A spindle that runs in both directions clamps its cutters with one right-hand nut. If the cutter stack slips, it must not turn the nut loose. A part between stack and nut has to stop this.

- The spindle's end is threaded M30 x 1.5. A groove along it is 6 mm wide, with its floor 12 mm from the axis.
- The spacer below and the nut above are both 49 mm in diameter.
- The part may take up no more than 5 mm of the thread's length.
- Worst case: the whole 14 N m of drive torque comes on this part.
- It is removed by hand at each tool change.
- 1,200 a year.

A washer that can slide on the spindle but not turn keeps the stack's movement away from the nut. One tongue in the groove does this.

It is cut by laser from 3 mm S235, which leaves the nut 2 mm more thread than the limit asks. The outside is 49 mm, like its neighbours, and the 30.4 mm bore slips over the thread.

The tongue is 5.6 mm wide, with 0.2 mm of play on each side of the groove, and ends 0.4 mm short of its floor. At a mean radius of 13.7 mm, 14 N m is 1020 N. Over the tongue's 5.6 x 3 mm root that is 61 N/mm² in shear, which mild steel takes easily.

Radii of 0.4 mm at the tongue's tip and root ease it into the groove and avoid a sharp notch.

CAD program (build123d, mm):

```python
"""Tongued washer."""

from build123d import *

UP = (0, 0, 1)
RIGHT = (1, 0, 0)
BACK = (0, 1, 0)
FRONT = (0, -1, 0)
SLEEVE_D = 49
TONGUED_T = 3


def rectangle(u, v, r=0):
    return [(u[0], v[0], r), (u[1], v[0], r), (u[1], v[1], r), (u[0], v[1], r)]


def facing(place, way):
    """The plane through a place that looks one way. Looking FRONT its axes are x and z; looking RIGHT, y and z."""
    return Plane(origin=place, x_dir=BACK if way[0] else RIGHT, z_dir=way)


def sketch(plane, outline):
    """A face through corners (u, v), or (u, v, radius)."""
    with BuildSketch(plane) as face:
        Polygon(*[p[:2] for p in outline], align=None)
        for u, v, r in (p for p in outline if len(p) == 3 and p[2]):
            fillet(face.vertices().sort_by_distance((u, v, 0))[0], r)
    return face.sketch


def block(x, y, z, mode=Mode.ADD):
    with Locations((sum(x) / 2, sum(y) / 2, sum(z) / 2)):
        Box(abs(x[1] - x[0]), abs(y[1] - y[0]), abs(z[1] - z[0]), mode=mode)


def lathe(profile, mode=Mode.ADD, centre=(0, 0)):
    """A half section (r, z) turned about z."""
    revolve(sketch(facing((*centre, 0), FRONT), profile), Axis((*centre, 0), UP), mode=mode)


def make_washer(bore, d, t):
    with BuildPart() as washer:
        lathe(rectangle((bore / 2, d / 2), (0, t)))
    return washer.part


with BuildPart() as washer:
    add(make_washer(30.4, SLEEVE_D, TONGUED_T))
    block((12.4, 16), (-2.8, 2.8), (0, TONGUED_T))  # keeps the nut tight in reverse
    fillet(washer.edges().filter_by(Axis.Z).filter_by_position(Axis.X, 12, 15), 0.4)

result = washer.part
```
